A metal bracket on a walking trainer lies against the outside of the wearer's calf, and the skin needs protecting from it. The bracket is 54 mm high, with a flat 52 mm long; at each end it bends 55° toward the leg on a 36 mm inside radius and ends in a 4 mm straight. Four countersunk screw heads, 9 mm across, sit in the flat in a pattern 40 mm along it and 28 mm up the leg, centred. At the drive's peak the calf pushes one wing of the bracket with up to 630 N. Sweat and damp wiping are normal; 100 are needed a year.

This is a comfort layer, so I use soft closed-cell foam, cut flat from sheet and glued into the bracket. It takes the bends by itself, and sweat can be wiped off it; open-cell foam would soak it up.

At 3 mm thick it keeps the calf off the metal and costs little room. The bend is then 33 mm on the skin side, and the flat blank comes to about 126 mm long. It is as high as the bracket, so the metal is covered to its edges.

Holes of 9.5 mm lie over the screw heads. The screws can then be undone with the liner in place, and no foam is pushed up into a lump over them.

At the peak, 630 N on a wing of about 37 by 54 mm is 0.3 MPa, which will squeeze soft foam nearly flat. How that feels has to be tried with wearers.

The part in CadQuery (millimetres):

```python
"""Calf cuff liner."""

import math
import cadquery as cq

GUIDE_Y = 20
CUFF_X = (176, 204)
BRACKET_T = 4
LINER_T = 3
BRACKET_WING = 55
HEIGHT, OUTER, NEAR = 54, 52, 40  # height, outer flat, radius
END_FLAT = 4
HOLE_D = 9.5

radius = NEAR - BRACKET_T - LINER_T
outside = radius + LINER_T


def ahead(point, run, angle):
    a = math.radians(angle)
    return point[0] + run * math.cos(a), point[1] + run * math.sin(a)


def around(hinge, r, angle):
    return ahead(hinge, r, angle - 90)


# Bend centres, in the XZ plane
hinge_1 = (END_FLAT, outside)
hinge_2 = ahead(hinge_1, OUTER, BRACKET_WING)
half, full = BRACKET_WING / 2, 2 * BRACKET_WING

liner = (
    cq.Workplane("XZ")
    .moveTo(0, 0)
    .lineTo(END_FLAT, 0)
    .threePointArc(around(hinge_1, outside, half), around(hinge_1, outside, BRACKET_WING))
    .lineTo(*around(hinge_2, outside, BRACKET_WING))
    .threePointArc(around(hinge_2, outside, BRACKET_WING + half), around(hinge_2, outside, full))
    .lineTo(*ahead(around(hinge_2, outside, full), END_FLAT, full))
    .lineTo(*ahead(around(hinge_2, radius, full), END_FLAT, full))
    .lineTo(*around(hinge_2, radius, full))
    .threePointArc(around(hinge_2, radius, BRACKET_WING + half), around(hinge_2, radius, BRACKET_WING))
    .lineTo(*around(hinge_1, radius, BRACKET_WING))
    .threePointArc(around(hinge_1, radius, half), (END_FLAT, LINER_T))
    .lineTo(0, LINER_T)
    .close()
    .extrude(HEIGHT / 2, both=True)
)

# Four holes through the outer flat
wing = math.radians(BRACKET_WING)
x, z = ahead(around(hinge_1, radius + LINER_T / 2, BRACKET_WING), OUTER / 2, BRACKET_WING)
flat = cq.Plane(
    origin=(x, 0, z),
    xDir=(math.cos(wing), 0, math.sin(wing)),
    normal=(-math.sin(wing), 0, math.cos(wing)),
)
holes = (
    cq.Workplane(flat)
    .rarray(2 * GUIDE_Y, CUFF_X[1] - CUFF_X[0], 2, 2)
    .circle(HOLE_D / 2)
    .extrude(LINER_T, both=True)
)

result = liner.cut(holes)
```
